Each six-port module of a rack panel needs a rear cover that clamps its board and anchors its cables. Datum: module centre, z from the panel's front.

- Modules at 111 mm pitch. The steel flanges are 1.6 mm thick, outer faces at y = ±21.6, and end at z = 13.5, with notches 95 mm wide down to z = 12.
- Board 106.8 x 37 mm, z = 17.6 to 19.2, on 5 mm M3 studs at x = ±51.5. Screws are M3 x 8, heads 5.6 x 2.4 mm, tightened to 250 N.
- Terminal blocks at y = ±14: rows 94.4 mm long, feet 9 mm wide up to z = 20.7, bodies 7 mm wide, ending at z = 33. Hold the feet down.
- Pegs at (±31.6, 7.5) reach z = 21.6.

A label goes between the rows, so the cover must fit one way up only. Plugs push the board rearward with 100 N. Ties are up to 3.6 mm wide. V-0; 200,000 a year.

Black ABS V0, injection moulded with 1.6 mm walls. At 110.6 mm wide it leaves 0.4 mm to the next module.

Two bosses, about 8.5 mm wide, clamp the board's ends on the studs. The screw heads sit 2 mm above the board in wells, 1.9 mm below the back face, so ties can cross them. Under a head the stress is 250 / 15.5 = 16 MPa, low enough for ABS, though it will relax a little.

Rims round two long openings bear on the block feet, which also backs the board against plugging. Tongues 94.4 mm wide enter the flange notches and stop 0.4 mm short, so the cover seats on the board and not on the steel. Two keys at y = -7.5 reach the board; turned round, they strike the pegs.

Four bridges take the ties, through passages 3.8 mm wide at the narrowest. Each has a window beneath it, so that the core forms the passage without a slide.

The model, in CadQuery:

```python
"""Carrier."""

import cadquery as cq

DRAFT = 0.5
SHEET = 1.6
BODY_H = 43.2
STANDOFF_X = 51.5
STANDOFF_L = 16
PORT_PITCH = 15.8
FACE_W = 94.4
BOARD_Z = SHEET + STANDOFF_L
PEG_Y = 7.5
BOARD_T = 1.6
REAR_Z = BOARD_Z + BOARD_T
IDC_Y = 14
FOOT_H = 1.5
CARRIER_W, CARRIER_FRONT, CARRIER_BACK, TONGUE_Z, WALL = 110.6, 14, 25.5, 12.4, 1.6
BRIDGE_Y, BRIDGE_W, BRIDGE_H, BRIDGE_TAPER = 6.5, 3.6, 4.6, 7
BRIDGE_X, BRIDGE_L, TIE_WINDOW, TIE_H = 50.8, 8.4, (4.9, 4.2), 3  # for ties 3.6 wide
BOSS_D, SOCKET_D, WELL_D, WELL_Z, SCREW_HOLE = 8.4, 5.7, 6, REAR_Z + 2, 3.4
OPENING_W, OPENING_H, RIM, RIM_Z, KEY_L = 95.4, 7.6, 1.1, REAR_Z + FOOT_H, 3.6


def row(count, pitch):
    return [(i - (count - 1) / 2) * pitch for i in range(count)]


IDC_ROWS = [(0, IDC_Y), (0, -IDC_Y)]
PEG_AT = [(x, PEG_Y) for x in row(2, 4 * PORT_PITCH)]
SCREW_AT = [(x, 0) for x in row(2, 2 * STANDOFF_X)]


def from_rear(places, width, height, rear, front):
    """Drafted blocks that narrow toward the front."""
    plane = cq.Plane(origin=(0, 0, rear), xDir=(-1, 0, 0), normal=(0, 0, -1))
    return cq.Workplane(plane).pushPoints(places).rect(width, height).extrude(rear - front, taper=DRAFT)


def make_tie_passages():
    """The room under the cable-tie bridges."""
    return (
        cq.Workplane("XY", origin=(0, 0, CARRIER_BACK - WALL))
        .rarray(2 * BRIDGE_X, 2 * BRIDGE_Y, 2, 2)
        .rect(*TIE_WINDOW)
        .extrude(WALL + TIE_H, taper=BRIDGE_TAPER)
    )


def make_rear_openings():
    """Two openings for the blocks, and two wells that keep the screws' heads out of the ties' way."""
    wells = (
        cq.Workplane("XY", origin=(0, 0, WELL_Z))
        .pushPoints(SCREW_AT)
        .circle(WELL_D / 2)
        .extrude(CARRIER_BACK - WELL_Z, taper=-DRAFT)
    )
    return from_rear(IDC_ROWS, OPENING_W, OPENING_H, CARRIER_BACK, RIM_Z).union(wells)


inside = CARRIER_BACK - WALL
front = cq.Workplane("XY", origin=(0, 0, CARRIER_FRONT))

outline = cq.Sketch().rect(CARRIER_W, BODY_H).vertices().fillet(0.5).reset()
hollow = (  # room for the board and the standoffs
    cq.Sketch()
    .rect(CARRIER_W - 2 * WALL, BODY_H - 2 * WALL)
    .vertices()
    .fillet(WALL / 2)
    .reset()
    .push(SCREW_AT)
    .circle(SOCKET_D / 2)
    .reset()
    .clean()
)
around_bosses = (  # a screw boss stands on each end of the board
    hollow.copy()
    .reset()
    .push([(x, 0) for x in row(2, 2 * STANDOFF_X + BOSS_D)])
    .slot(BOSS_D, BOSS_D, mode="s")
    .reset()
)

tongues = (
    cq.Workplane("XY", origin=(0, 0, TONGUE_Z))
    .rarray(1, BODY_H - WALL, 1, 2)
    .box(FACE_W, WALL, CARRIER_FRONT - TONGUE_Z, centered=(True, True, False))
)
bridges = (  # cable-tie bridges
    cq.Workplane("XY", origin=(0, 0, CARRIER_BACK))
    .rarray(2 * BRIDGE_X, 2 * BRIDGE_Y, 2, 2)
    .rect(BRIDGE_L, BRIDGE_W)
    .extrude(BRIDGE_H, taper=BRIDGE_TAPER)
)

carrier = (
    front.placeSketch(outline)
    .extrude(CARRIER_BACK - CARRIER_FRONT, taper=DRAFT)
    .cut(front.placeSketch(hollow).extrude(REAR_Z - CARRIER_FRONT, taper=DRAFT))
    .cut(front.placeSketch(around_bosses).extrude(inside - CARRIER_FRONT, taper=DRAFT))
    .union(tongues)
    # rims trap the blocks' feet and back the board when a plug is pushed in
    .union(from_rear(IDC_ROWS, OPENING_W + 2 * RIM, OPENING_H + 2 * RIM, inside, RIM_Z))
    # keys stand on the board, and strike the housing's pegs if the carrier and its label are upside down
    .union(from_rear([(x, -y) for x, y in PEG_AT], RIM, KEY_L, inside, REAR_Z))
    .cut(make_rear_openings())
    .union(bridges)
    .cut(make_tie_passages())
    .copyWorkplane(cq.Workplane("XY", origin=(0, 0, CARRIER_BACK)))
    .pushPoints(SCREW_AT)
    .hole(SCREW_HOLE)
)

result = carrier
```
